A foot pedal of folded sheet rocks through 55 degrees on two screws, one at each side. This part sits between pedal and screw.

- Pedal cheek: 3.04 mm thick, with a 16 mm hole. Its outer face must stay about 12.5 mm from the frame plate, since a roller and a lever work in that space.
- Screw: plain 12 mm shoulder, 16 mm long from the frame plate to the underside of an 18 mm head.
- Load up to 1.2 kN across the axis, a few slow strokes a day.
- No greasing; indoors, with splashes of cleaning fluid.
- It must stay in the pedal when the screw is drawn.
- 2,000 a year.

One piece can be bearing and spacer together. I turn it from acetal rod, which runs dry on steel and doesn't mind cleaning fluid; 2,000 small round parts don't need a mould.

A 16.04 mm spigot presses into the cheek's 16 mm hole and stands 0.3 mm past the sheet, so the screw's head rubs on plastic and not on the pedal. A flange of 22 × 1.8 mm lies against the cheek. From there a 15.6 mm neck runs out toward the frame plate and keeps the distance.

The whole bush is 15.2 mm long on a 16 mm shoulder, which leaves 0.8 mm free. The bore is 12.1 mm. The load enters through the thin cheek: 1,200 N / (16 × 3.04 mm) = 25 MPa, which acetal bears at this slow duty.

The model, in CadQuery:

```python
"""Rocker bush. z = 0 is the neck's free end, 0.6 from the frame plate; z runs toward the pedal's cheek."""

import cadquery as cq

RECESS = 88
ROCKER_HALF = 75.5
ROCKER_PLAY = 0.6  # between the neck and the frame plate, at each side of the pedal

ROCKER_FACE = RECESS - ROCKER_PLAY

flange = ROCKER_FACE - ROCKER_HALF

result = (
    cq.Workplane("XY")
    .circle(7.8)
    .extrude(flange - 1.8)
    .faces(">Z")
    .workplane()
    .circle(11)
    .extrude(1.8)
    .faces(">Z")
    .workplane()
    .circle(8.02)
    .extrude(3.3)
    .faces(">Z")
    .workplane()
    .hole(2 * 6.05)
    .faces("<Z or >Z")
    .edges()
    .chamfer(0.3)
    .edges("%CIRCLE")
    .edges(cq.selectors.RadiusNthSelector(-1))
    .chamfer(0.3)
)
```
